Inner half of a toy robot's left thigh, 100,000 a year. Datum: hip axis, on the leg's mid-plane; x back, y up, z toward the body, mm.

The hip crank keys into you: a 7.6 hub on the axis, reaching in to z 6.6, and a 4.4 dog at (0, −7.3), reaching in to z 8.2. The pelvis wall is at z 10.9. The leg swings ±12°. A link's 6.2 collar at (11, −10.5) stays with the body, and the link runs down out of your lower end. The 3 mm knee pin at (−4, −53) turns in you; the shin's ear, radius 8.3, starts at z 10.3. A second 3 mm pin at (0.5, −61.5) ends at z 5 and carries a link whose face is at z 0.2. The outer half has 4.2 screw bosses at (7.5, 1.5), (−12, −26) and (2, −39). The seam leans 3.7°, from z 3.4 at the hip to 0 at the knee. Two 0.8 wires pass at (0, 6.2). Worst load: 1.3 N·m about the hip.

The torque decides the hip end. Hub and dog are 7.3 mm apart, so 1.3 N·m is 178 N on the dog. I back the wall with a solid pad 3.6 mm thick, with a through hole for the hub and a pocket 2 mm deep for the dog: 178 / (4.4 × 2) = 20 MPa, which ABS takes. A screw through the pocket's floor keeps the crank in.

The rest is a 1.6 mm shell, pulled across the leg. Left solid, the lobe round the second pin would be 9.6 mm across and 4.8 mm thick beyond the pin's seat: three times the wall, so it would sink and hold up the moulding cycle. I core it from its face at z 10 with a pocket 3 mm across and 3.2 mm deep, which leaves 1.6 mm over the seat. The pocket alone would leave 3.3 mm round the seat, twice the wall. So the lobe's round end, away from the knee, is also cut back from z 10 down to z 2, to 3.1 mm from the pin's axis, which leaves 1.6 mm outside seat and pocket. The cut starts 1.4 mm beyond that axis, so the tongue's hollow keeps its wall. Below z 2 it keeps its width, as its rim there clears the link's eye. A slot lets the link's collar pass through the swing, and a notch above the hip takes the wires.

The knee end is a hollow tongue whose face is at z 10, so it runs between the shin's ears. Its bore is 3.1 mm, as the knee pin turns there. The second pin stands still, so its seat is 3.02 mm. The second pin places the half at the knee. The knee pin can't clock it: its 0.1 mm of play, 9.6 mm from the second pin, is 0.3 mm each way at the hip, 61.5 mm up. The screw bosses do that, to 0.15 mm each way. The three screw tubes get 0.3 mm of play round them and no less, or shrinkage could keep the seam from closing.

The model, in CadQuery:

```python
"""Left thigh inner. Y counts from the floor, with the hip axis at y 144. thigh() draws the half with Z toward the body;
the last step mirrors it, so in the result the body is toward -Z."""

import math
import cadquery as cq

WALL = 1.6
DRAFT = 1.0  # degrees, ribs and pockets
FINE_DRAFT = 0.6  # bosses and bores
SHUT_DRAFT = 3.5  # edges of windows, where the mould's halves shut on each other
CORNER = 0.6  # radius of the inside corners between walls
CLEAR_D, BOSS_D, WELL_D, TUBE_D = 2.3, 4.2, 4.2, 6.6
SPIGOT, SEAT = 1.2, 2.6  # a boss enters its tube by SPIGOT; the head bears SEAT behind the tube's mouth
FREE_PLAY = 0.3  # of a boss in its tube, where pins or other bosses set two halves to each other
HIP_RANGE = 12
HIP = (0, 144)
KNEE = (-4, 91)
LINK_TOP = (11, 133.5)
STAY_TOP = (0.5, 82.5)
LEG_X = 28.5
SPLAY = 0.065
STAY_Z = 1
LINK_GAP = 1.4
PIN_D = 3
PLAY = 0.1
PIN_ROOM = 0.02
LINK_PIN = 12
GUIDE_D = 6.2
KNEE_R = 8.3
TONGUE_HALF = 10
LOBE_R = 4.8
THIGH_IN = 18.3
HUB_D = 7.6
DOG = (0, 136.7)
DOG_D = 4.4
DOG_IN = 2
HIP_WIRE = (0, 150.2)
THIGH = [(90.3, -21.5, 16.2, 15.2, 15.2, 4, 3, 0, 0.03), (94, -24, 17, 15.9, 15.9, 5, 3.5, 0, 0), (104, -23.8, 17.5, 15.7, 15.8, 5, 4, 0, 0),
         (114, -22.8, 17.9, 14.8, 15, 5, 4, 0, 0), (124.5, -21, 18.3, 13.9, 13.2, 5, 4, 0, 0), (131, -19.5, 18.4, 13.3, 7.6, 4.5, 3.5, 0, 0),
         (141, -16.6, 17.4, 12.4, 6.95, 4, 3.5, 0, 0), (148, -13.3, 14.3, 11.8, 6.5, 3.5, 3.5, 0, -0.03), (151.3, -9.3, 9.8, 10.6, 6.2, 3, 3, 0, -0.08),
         (152.8, -4.2, 4.6, 8, 5.2, 2, 2, 0, -0.09)]
THIGH_CREASES = (1, 4, 5, 7)
THIGH_SCREWS = [(7.5, 145.5), (-12, 118), (2, 105)]


def slope(degrees):
    return math.tan(math.radians(degrees))


def polar(r, degrees, about=(0, 0)):
    return about[0] + r * math.cos(math.radians(degrees)), about[1] + r * math.sin(math.radians(degrees))


def oblong(x0, x1, y0, y1):
    return [(x0, y0), (x1, y0), (x1, y1), (x0, y1)]


def grown(points, by):
    """A polygon with every side moved outward."""
    p = [complex(*q) for q in points]
    turn = math.copysign(1, sum((a.conjugate() * b).imag for a, b in zip(p, p[1:] + p[:1])))
    out = [-1j * turn * (b - a) / abs(b - a) for a, b in zip(p, p[1:] + p[:1])]
    moved = [q + by * (m + n) / (1 + (m.conjugate() * n).real) for q, m, n in zip(p, out[-1:] + out, out)]
    return [(q.real, q.imag) for q in moved]


def stack(*levels):
    """A faceted solid through (polygon, height) levels."""
    return cq.Solid.makeLoft([cq.Wire.makePolygon([cq.Vector(x, y, z) for x, y in points], close=True) for points, z in levels], True)


def prism(points, z0, z1, draft=DRAFT):
    """A polygon, true at z0, that narrows toward z1; a negative draft widens it."""
    return stack((points, z0), (grown(points, -abs(z1 - z0) * slope(draft)), z1))


def post(at, d, z0, z1, draft=FINE_DRAFT):
    """A round post or hole, of diameter d at z0, that narrows toward z1."""
    base, way, high = cq.Vector(*at, z0), cq.Vector(0, 0, z1 - z0), abs(z1 - z0)
    if not draft:
        return cq.Solid.makeCylinder(d / 2, high, base, way)
    return cq.Solid.makeCone(d / 2, d / 2 - high * slope(draft), high, base, way)


def turned(at, profile):
    """A solid of revolution about Z through (diameter, height) steps."""
    points = [(0, profile[0][1]), *((d / 2, z) for d, z in profile), (0, profile[-1][1])]
    return cq.Workplane("XZ").polyline(points).close().revolve(360, (0, 0, 0), (0, 1, 0)).translate((*at, 0)).val()


def lozenge(circles, z0, z1, draft=DRAFT):
    """The outline round circles (x, y, r), listed anticlockwise; true at z0, it narrows toward z1."""
    def ring(less, z):
        c = [((x, y), r - less) for x, y, r in circles]
        out = [math.degrees(math.atan2(b[1] - a[1], b[0] - a[0]) - math.acos((r - s) / math.dist(a, b))) for (a, r), (b, s) in zip(c, c[1:] + c[:1])]
        edges = []
        for (a, r), (b, s), m, n in zip(c, c[1:] + c[:1], out[-1:] + out, out):
            start, middle, end = [cq.Vector(*polar(r, angle, a), z) for angle in (m, m + (n - m) % 360 / 2, n)]
            edges += [cq.Edge.makeThreePointArc(start, middle, end), cq.Edge.makeLine(end, cq.Vector(*polar(s, n, b), z))]
        return cq.Wire.assembleEdges(edges)
    return cq.Solid.makeLoft([ring(0, z0), ring(abs(z1 - z0) * slope(draft), z1)], True)


def rounded(pocket, z, r=CORNER):
    """A pocket whose floor, at z, is rounded into its walls."""
    return pocket.fillet(r, [e for e in pocket.Edges() if abs(e.positionAt(0.5).z - z) < 0.01])


def eased(points, soft):
    """A curve along a run of facets, each corner eased over about twice soft."""
    poles = [points[0]]
    for a, b, c in zip(points, points[1:], points[2:]):
        poles += [b + (a - b) * min(soft / (a - b).Length, 1 / 3), b, b + (c - b) * min(soft / (c - b).Length, 1 / 3)]
    poles.append(points[-1])
    # the points and end tangents of the uniform cubic B-spline with these poles
    through = [poles[0], (poles[1] * 3 + poles[2] * 7 + poles[3] * 2) * (1 / 12)]
    through += [(a + b * 4 + c) * (1 / 6) for a, b, c in zip(poles[2:-4], poles[3:-3], poles[4:-2])]
    through += [(poles[-4] * 2 + poles[-3] * 7 + poles[-2] * 3) * (1 / 12), poles[-1]]
    tangents = [(poles[1] - poles[0]) * 3, (poles[-1] - poles[-2]) * 3]
    return cq.Edge.makeSpline(through, tangents=tangents, parameters=[float(i) for i in range(len(through))], scale=False)


def seam(y):
    """The height of the leg's seam."""
    return SPLAY * (y - KNEE[1])


def skinned(curves):
    """The faces through a run of curves: ruled between two, smooth through more."""
    if len(curves) == 2:
        return [cq.Face.makeRuledSurface(*curves)]
    loft = cq.Solid.makeLoft([cq.Wire.assembleEdges([c]) for c in curves])
    return [f for f in loft.Faces() if f.geomType() != "PLANE"]


def hull(rows, creases, inset=0.0, soft=1.5):
    """A half body through rows of points, each from seam to seam, smooth between its creases. It reaches a little past the seam.
    With inset: the body that lies so far inside."""
    net = [[cq.Vector(*p) for p in row] for row in rows]
    last, wide = len(net) - 1, len(net[0]) - 1
    origins, outward = {i: net[i][0] for i in (0, last)}, {}
    for i in (0, last):
        n = (net[i][wide] - net[i][0]).cross(net[i][wide // 2] - net[i][0]).normalized()
        outward[i] = n * math.copysign(1, n.dot(net[i][0] - net[last - i][0]))
    facets = {(i, j): (net[i + 1][j + 1] - net[i][j]).cross(net[i][j + 1] - net[i + 1][j]).normalized() for i in range(last) for j in range(wide)}
    up = math.copysign(1, sum(n.z for n in facets.values()))

    def moved(i, j):
        normals = [facets[k] * up for k in ((i - 1, j - 1), (i - 1, j), (i, j - 1), (i, j)) if k in facets]
        normals, shift = [n.toTuple() for n in normals + ([outward[i]] * 2 if i in outward else [])], (0, 0, 0)
        for _ in range(8 * bool(inset)):
            short = [-inset - sum(a * b for a, b in zip(n, shift)) for n in normals]
            shift = [v + sum(s * n[k] for s, n in zip(short, normals)) / len(normals) for k, v in enumerate(shift)]
        p = net[i][j] + cq.Vector(*shift)
        return p - outward[i] * (outward[i].dot(p - origins[i]) + inset) if i in outward else p

    net, below = [[moved(i, j) for j in range(wide + 1)] for i in range(last + 1)], -0.6 - 0.2 * abs(inset)
    for row in net:
        for j, k in ((0, 1), (wide, wide - 1)):
            row[j] = row[j] + (row[k] - row[j]) * ((below - row[j].z) / (row[k].z - row[j].z))
    curves = [eased([p + cq.Vector(0, 0, seam(p.y)) for p in row], soft) for row in net]
    stops = [0, *creases, last]
    skin = [f for a, b in zip(stops, stops[1:]) for f in skinned(curves[a:b + 1])]
    shut = [cq.Edge.makeLine(c.startPoint(), c.endPoint()) for c in (curves[0], curves[-1])]
    middles = [(e, e.positionAt(0.5)) for f in skin for e in f.Edges()]
    rim = [e for e, m in middles if abs(m.z - seam(m.y) - below) < 0.01]
    caps = [cq.Wire.assembleEdges([curves[0], shut[0]]), cq.Wire.assembleEdges([curves[-1], shut[1]]), cq.Wire.combine(rim + shut, 1e-3)[0]]
    return cq.Solid.makeSolid(cq.Shell.makeShell(skin + [cq.Face.makeFromWires(w) for w in caps]))


def limb(rows):
    """The points of a limb's half: front, bevel, flank, bevel, back."""
    net = []
    for y, front, back, _, h, fore, aft, rake, fall in rows:
        a, b = min(fore, h / 2), min(aft, h / 2)
        points = [(front, 0), (front + 0.06 * (h - a), h - a), (front + 0.06 * (h - a) + fore, h), (back - 0.05 * (h - b) - aft, h), (back - 0.05 * (h - b), h - b), (back, 0)]
        net.append([(x, y + rake * x + fall * z, z) for x, z in points])
    return net


def bosses(spots, top=40, tube=TUBE_D):
    """What stands in the half shell at each screw (x, y, joint): a tube."""
    return [post((x, y), tube, z, top, -FINE_DRAFT) for x, y, z in spots]


def bores(spots, play):
    """Socket, clearance hole and well for the head."""
    return [turned((x, y), [(BOSS_D + play + 0.4, z - 0.1), (BOSS_D + play + 0.05, z + 0.3), (BOSS_D + play, z + SPIGOT), (CLEAR_D, z + SPIGOT), (CLEAR_D - 0.05, z + SEAT),
                            (WELL_D, z + SEAT), (WELL_D + 80 * slope(FINE_DRAFT), z + SEAT + 40)]) for x, y, z in spots]


def socket(at, d, z, deep, draft=FINE_DRAFT):
    """A seat for a pin, with its lead-in; it is true at its bottom."""
    way = math.copysign(1, deep)
    return turned(at, [(d + 0.8, z - 0.1 * way), (d + 2 * (abs(deep) - 0.3) * slope(draft), z + 0.3 * way), (d, z + deep)])


THIGH_SPOTS = [(x, y, seam(y)) for x, y in THIGH_SCREWS]
HIP_PAD = THIGH_IN + DOG_IN + WALL  # the face in the thigh that the crank's screw bears on


def pin_seat(at, z, end):
    """From the face at z to a pin's end: the pin centres the inner half."""
    return socket(at, PIN_D + PIN_ROOM, z, end + 0.2 - z)


def carved(body, tools):
    return cq.Workplane(obj=body.val().cut(*tools).clean())


def thigh():
    rows = limb(THIGH)
    tongue, stay = [(*KNEE, KNEE_R), (*STAY_TOP, LOBE_R)], -STAY_Z

    room = cq.Workplane(obj=hull(rows[:-2] + rows[-1:], THIGH_CREASES, WALL))
    room = room.faces("<Y").edges(">Z").fillet(CORNER)
    room = room.cut(post(KNEE, 2 * (KNEE_R + 0.4 + WALL), TONGUE_HALF - WALL, 25, -DRAFT))
    near = [e for e in room.edges().vals() if KNEE[1] + KNEE_R <= e.positionAt(0.5).y <= KNEE[1] + 12]
    room = room.newObject([max(near, key=lambda e: e.positionAt(0.5).z)]).fillet(CORNER)
    room = room.union(rounded(lozenge([(x, y, r - WALL) for x, y, r in tongue], -3, TONGUE_HALF - WALL), TONGUE_HALF - WALL))
    inside = bosses(THIGH_SPOTS) + [post(KNEE, 5.6, 3, 20, -DRAFT), post(STAY_TOP, 2 * (LOBE_R - WALL) + 0.4, stay + LINK_GAP, 20, -DRAFT)]
    inside += [lozenge([(*HIP, HUB_D / 2 + 1.1), (*DOG, DOG_D / 2 + 1.3)], LEG_X - HIP_PAD, 20, -DRAFT)]
    room = carved(room, inside)

    half = (
        cq.Workplane(obj=hull(rows, THIGH_CREASES))
        .cut(rounded(post(KNEE, 2 * (KNEE_R + 0.4), TONGUE_HALF, 25, -DRAFT), TONGUE_HALF))  # room for the shin's ear
        .union(lozenge(tongue, -3, TONGUE_HALF))
        .cut(room)
    )
    seam_plane = cq.Plane((0, KNEE[1], 0), (1, 0, 0), (0, -SPLAY, 1))
    half = half.cut(cq.Workplane(seam_plane).rect(200, 200).extrude(-50))
    half = carved(half, [prism(oblong(5.7, 14.8, 86, 94), 6, -3, -SHUT_DRAFT),
                         prism([(-7.5, 74), (7.5, 74), (7.5, 80.5), (3.6, 80.5), (-2.6, 81.5), (-4.5, 86), (-7.5, 84.5)], -3, stay + LINK_GAP)])  # ways of links and wires
    holes = bores(THIGH_SPOTS, FREE_PLAY) + [socket(KNEE, PIN_D + PLAY, 3, TONGUE_HALF - 2.9), pin_seat(STAY_TOP, stay + LINK_GAP, stay + LINK_PIN / 2)]
    # hub and dog key the crank; the slot guides the link's collar; the lead's notch is open to the seam
    slot = [polar(math.dist(HIP, LINK_TOP), math.degrees(math.atan2(LINK_TOP[1] - HIP[1], LINK_TOP[0])) + s * HIP_RANGE, HIP) for s in (-1, 1)]
    flank = LEG_X - THIGH_IN
    holes += [socket(HIP, HUB_D + 0.05, flank, -4), socket(DOG, DOG_D + 0.05, flank, -DOG_IN), post(DOG, CLEAR_D, 4, flank, 0),
              lozenge([(*p, GUIDE_D / 2 + 0.3) for p in slot], 3, 20, -DRAFT), prism(oblong(HIP_WIRE[0] - 1.1, HIP_WIRE[0] + 1.1, HIP_WIRE[1] - 0.9, 156), 2, 20, -FINE_DRAFT)]
    # the lobe is cored over its pin, and its round end cut back to a wall; the cut starts 1.4 beyond the pin's axis, to leave a wall outside the tongue's hollow
    away = math.degrees(math.atan2(STAY_TOP[1] - KNEE[1], STAY_TOP[0] - KNEE[0]))
    round_end = prism(oblong(1.4, 6, -6, 6), stay + LINK_GAP + WALL, TONGUE_HALF + 0.5, -DRAFT)
    round_end = round_end.rotate(cq.Vector(0, 0, 0), cq.Vector(0, 0, 1), away).translate(cq.Vector(*STAY_TOP, 0))
    holes += [post(STAY_TOP, PIN_D, TONGUE_HALF + 0.1, stay + LINK_PIN / 2 + 0.2 + WALL), round_end.cut(post(STAY_TOP, PIN_D + 2 * WALL, TONGUE_HALF + 1, 1, -FINE_DRAFT))]
    return carved(half, holes)


part = thigh()

result = part.mirror("XY")
```
